In a robot's small wheel suspension, this arm links the leg to the knuckle that holds the wheel, swinging from 6° down to 30° up. All positions start at its inner pivot, a 10 mm pin between cheeks 52 mm apart, running in bushes of 12 mm outside diameter; the outer pivots lie 28 mm outboard, on both sides of a knuckle 32 mm wide, with bushes of 14 mm, and all bush flanges are 1.5 mm thick. When the arm is level, an axle nut 28 mm across its corners has its end face 10 mm outboard of the pin and its centre 16 mm above it; the axle, 16 mm thick with a 1 mm chamfer, stands 0.5 mm out of the nut. The hub motor twists the knuckle about the wheel's axis with up to 35 N m, a skid loads the level arm lengthwise with up to 2.1 kN, grit and spray get in, and 800 arms are made a year.

Two separate links would let the motor's torque lift one side of the knuckle and cock the bushes. I therefore join both sides by a bridge round the pin and mill the arm from one piece of 6061.

The side plates are 8 mm thick with their middles 40.8 mm apart, so 35 N m becomes a pair of 860 N forces. At 28 mm they twist the bridge with 24 N m. The pin's bore makes the bridge a tube whose thinnest wall is 1.5 mm; on a mean radius of 6.75 mm that gives about 56 MPa in shear.

The bridge ends 7.5 mm outboard of the pin, which leaves 2.5 mm to the axle nut when the arm is level and about 1.5 mm when it hangs down. The axle's end is nearer: it then drops below the bridge's upper edge and clears it by about 1 mm. The gap of 32.8 mm clears the knuckle by 0.4 mm a side, and the outer width of 48.8 mm leaves room for the flanges. Rounded ends of 10.5 mm radius keep 3.5 mm round the larger bushes, where a skid gives only 19 MPa. The two seats of each pivot are bored from one side, so they lie in line.

The model, in build123d:

```python
"""Lower arm. Both lower links in one piece: their hollow bridge takes the motor's torque, so that no bush is cocked. The origin is on the pin"""

from build123d import *

LINK_L = 28
LINK_R = 10.5
LINK_T = 8
LINK_X = 16.4
PIVOT_D = 12
BUSH_WALL = 1
ARM_PIN, ARM_BRIDGE = 10, (7.5, 8)  # the bridge ends so far outboard of the pin, and above it
X = Vector(1, 0, 0)
SIDES = (-1, 1)
ON_BASE = (Align.CENTER, Align.CENTER, Align.MIN)


def facing(at, way):
    """The place of a hole whose +z points that way, out of the metal."""
    return Plane(origin=at, z_dir=way).location


LINK_FACE, BUSH_D, ARM_BUSH_D = LINK_X + LINK_T, PIVOT_D + 2 * BUSH_WALL, ARM_PIN + 2 * BUSH_WALL
ARM_SEATS, ARM_FILLET = [(0, ARM_BUSH_D), (-LINK_L, BUSH_D)], 3.5

with BuildPart() as arm:
    with BuildSketch(Plane.YZ):
        with Locations((-LINK_L / 2, 0)):
            SlotCenterToCenter(LINK_L, 2 * LINK_R)
    extrude(amount=LINK_FACE, both=True)
    with BuildSketch():
        with Locations((0, -ARM_BRIDGE[0])):
            RectangleRounded(2 * LINK_X, 2 * LINK_L, ARM_FILLET, align=(Align.CENTER, Align.MAX))
    extrude(amount=LINK_R, both=True, mode=Mode.SUBTRACT)
    with Locations((0, 0, ARM_BRIDGE[1])):
        Box(2 * LINK_X, 2 * LINK_L, LINK_R, align=ON_BASE, mode=Mode.SUBTRACT)
    for y, d in ARM_SEATS:
        with Locations([facing((s * LINK_FACE, y, 0), X * s) for s in SIDES]):
            CounterSinkHole(d / 2, d / 2 + 0.4, counter_sink_angle=90)

result = arm.part
```
